Under a robotic mower, four blades turn in a 180 mm circle at 2,800 rpm. Guard them: grass must reach them upright from the front, while feet are kept off at the sides and rear.

Measure from the cutter's axis and the blades' plane, z up. The guard moves with the motor's cup.
- Cup: four bosses for 3.5 mm screws, on a 30 mm radius at 45° to straight ahead, tips at +21. Its underside is at +29, out to a radius of 37.5.
- Rubber bellows: its 2 mm lip lies under that edge and must be clamped tight.
- Blade hub: 36 mm across up to +15, then 18 mm up to +24. It must pass through.
- Room: housing 103 mm behind the axis; castors pass at 115 mm.

At the lowest setting the blades run 25 mm above the ground. A loose blade is 2.4 g at 21 m/s. Wet clippings, stones, hosing. 20,000 yearly.

A shallow dish fits between blades and housing: about 98 mm in radius, with 3 mm walls. That leaves 5 mm around the blades and as much to the housing behind.

In front the wall is cut away to 15 mm above the blades, so grass is not bent down before it is cut. At the sides and rear the wall hangs 4 mm below the blades and ends in a comb. Its 26 gaps, under 6 mm wide, let stalks through but not a toe.

A ring on the roof rises to +27.4. With the cup at +29 it squeezes the bellows' lip from 2 to 1.6 mm, so the same four screws hold guard and seal. A 42 mm hole passes the hub.

PP-GF30 takes up hardly any water and moulds in a plain two-plate tool. Twelve ribs stiffen the roof. A loose blade brings 0.5 J; stopping it is to be tested. In front, over a third of the circle, the guard has no wall to stop it, and the mower's skirt ends above the blades at every setting. A blade that flies flat can get out there, forward or to the side. So the mouth must get upright teeth, as low as the comb and closer together than the blade's width of 18 mm. A blade on edge could still slip between them, so the test must be on the whole mower and catch what flies out all round.

CAD program (CadQuery, mm):

```python
"""Blade guard, about the cutter's axis, x forward. z counts from the ground at the middle cutting height; the blades' plane is at z = 40."""

import math
import cadquery as cq

FAR = 600  # beyond everything
CORNERS = (45, 135, 225, 315)
SHORT_HOLE = 4.0
CUT_Z = 40
HUB_D = 36
GUARD_R, GUARD_Z, GUARD_WALL, GUARD_SCREW_R, GUARD_TEETH = 98, 61, 3, 30, 40
GUARD_MOUTH = (46, 55)
CUP_R = 37.5
CUP_FOOT = 69


def tan(degrees):
    return math.tan(math.radians(degrees))


def polar(radius, degrees):
    return radius * math.cos(math.radians(degrees)), radius * math.sin(math.radians(degrees))


def guard_dish():
    rim_z = CUT_Z - 4
    rim_r = GUARD_R + 1 - rim_z / (CUT_Z + 7)
    profile = (
        cq.Sketch()
        .polygon([(0, rim_z), (rim_r, rim_z), (GUARD_R, CUT_Z + 7), (GUARD_R - 12, GUARD_Z), (0, GUARD_Z), (0, rim_z)])
        .vertices(cq.selectors.NearestToPointSelector((GUARD_R, CUT_Z + 7, 0)))
        .fillet(8)
        .reset()
        .vertices(cq.selectors.NearestToPointSelector((GUARD_R - 12, GUARD_Z, 0)))
        .fillet(12)
        .reset()
    )
    return (
        cq.Workplane("XZ")
        .placeSketch(profile)
        .revolve(360, (0, 0), (0, 1))
        .faces("<Z")
        .shell(-GUARD_WALL)
    )


def cup_clamp():
    tip, root = CUP_FOOT - 1.6, GUARD_Z - 1
    outer, bore = CUP_R + 0.3, CUP_R - 2
    flare = (tip - root) * tan(0.55)
    return (
        cq.Workplane("XZ")
        .polyline([(bore - flare, root), (outer + flare, root), (outer, tip), (bore, tip)])
        .close()
        .revolve(360, (0, 0), (0, 1))
    )


def guard_ribs():
    start, end, thick, height, draft = CUP_R - 1, GUARD_R - 20, 1.3, 4, 0.6
    flare = 2 * height * tan(draft)
    return (
        cq.Workplane("XY", origin=(0, 0, GUARD_Z - 1))
        .polarArray((start + end) / 2, 0, 360, 12)
        .rect(end - start + flare, thick + flare)
        .extrude(height, taper=draft)
    )


def guard_mouth():
    """The wide mouth that lets the grass reach the blades upright."""
    x, z = GUARD_MOUTH
    return (
        cq.Workplane("XZ")
        .polyline([(x - 1, CUT_Z - 8), (FAR, CUT_Z - 8), (FAR, z), (x + 6, z)])
        .close()
        .extrude(FAR, both=True)
        .edges("|Y").edges(">Z").edges("<X").fillet(6)
    )


def guard_gaps():
    """The gaps of the comb at the sides and rear."""
    pitch = 360 / GUARD_TEETH
    angles = [(k + 0.5) * pitch for k in range(GUARD_TEETH)]
    angles = [a for a in angles if polar(GUARD_R, a)[0] < GUARD_MOUTH[0] - 6]
    return (
        cq.Workplane("XY", origin=(0, 0, CUT_Z - 6))
        .polarArray(GUARD_R - 1, angles[0], angles[-1] - angles[0], len(angles))
        .rect(10, 6)
        .extrude(8, taper=4)
    )


hub_hole = cq.Workplane("XY", origin=(0, 0, CUT_Z)).circle(HUB_D / 2 + 3).extrude(GUARD_Z + 1 - CUT_Z)
screw_holes = (
    cq.Workplane("XY", origin=(0, 0, CUT_Z))
    .pushPoints([polar(GUARD_SCREW_R, a) for a in CORNERS])
    .circle(SHORT_HOLE / 2)
    .extrude(GUARD_Z + 1 - CUT_Z)
)

result = (
    guard_dish()
    .union(cup_clamp())  # clamps the bellows
    .union(guard_ribs())
    .cut(guard_mouth())
    .cut(guard_gaps())
    .cut(hub_hole)
    .cut(screw_holes)
)
```
